- Carries the bare control board of a desktop engraver on top of its rear rail.
- Rail: 20 mm wide, running left to right, with a slot 9.2 mm wide at the mouth along its middle that takes sliding M5 nuts.
- Board: 102 x 47 mm, centred over the rail, with four M3 holes on 95 x 40 mm. Pins stand 1.4 mm out of its solder side, which must not touch metal. Nylon spacers 5 mm long, one at each hole, carry it above the base.
- A cover 104 mm long lies above the board. The base must come off the rail without taking the board apart.
- Plugging in leads presses on the board's edge with up to 20 N.
- Indoors, with dust and smoke. 12 V.
- Annual quantity: 3,000.

Since the board sits over an aluminium rail, I want an insulator between them: 3 mm clear acrylic, laser cut. The plate is 106 x 51 mm, so it stands 2 mm beyond the board all round.

An ear 16 mm wide at each end carries a 5.8 mm hole, and the two holes are 120 mm apart. An M5 head there lies more than 3 mm outside the cover, so a key goes straight down and the stack comes off in one piece.

Each ear spans the rail's open slot, where a small head would bend it. A 15 mm washer bridges the 9.2 mm mouth, and 0.2 N m is enough.

The four 3.4 mm holes match the board. Their rows are 40 mm apart, twice the rail's width, so screws can come up from below with their heads hanging free on each side of the rail.

The plate overhangs the rail by 15.5 mm front and back. The board stands on four spacers, so 20 N at its corner puts about 23 N on one of them, 10 mm out from the rail. That gives 230 N mm, and spreading at 45 degrees it bends only some 15 mm of the plate's length: about 10 MPa. Acrylic breaks at about 70 MPa, so 3 mm holds.

The model, in CadQuery:

```python
"""Controller base."""

import cadquery as cq

M3, M5 = 3, 5
CLEAR = {M3: 3.4, M5: 5.8}
BOARD_R = 3
BOARD_HOLES_L = 95
BOARD_HOLES_W = 40
BASE_L, BASE_W, BASE_T = 106, 51, 3
BASE_SCREWS_L, BASE_EAR_W = 120, 16  # large washers bridge the rail's slot; at 0.2 N m the ears bend with about 5 MPa
SIDES = (-1, 1)


def square(width, height, y=0):
    return [(sx * width / 2, y + sy * height / 2) for sy in (1, -1) for sx in SIDES]


BOARD_HOLES = square(BOARD_HOLES_L, BOARD_HOLES_W)

ears = cq.Workplane("XY").slot2D(BASE_SCREWS_L + BASE_EAR_W, BASE_EAR_W).extrude(BASE_T)

base = (
    cq.Workplane("XY")
    .rect(BASE_L, BASE_W)
    .extrude(BASE_T)
    .edges("|Z")
    .fillet(BOARD_R)
    .union(ears)
)
screw_holes = (
    cq.Workplane("XY")
    .rarray(BASE_SCREWS_L, 1, 2, 1)
    .circle(CLEAR[M5] / 2)
    .extrude(BASE_T)
)
board_holes = (
    cq.Workplane("XY")
    .pushPoints(BOARD_HOLES)
    .circle(CLEAR[M3] / 2)
    .extrude(BASE_T)
)

result = base.cut(screw_holes).cut(board_holes)
```
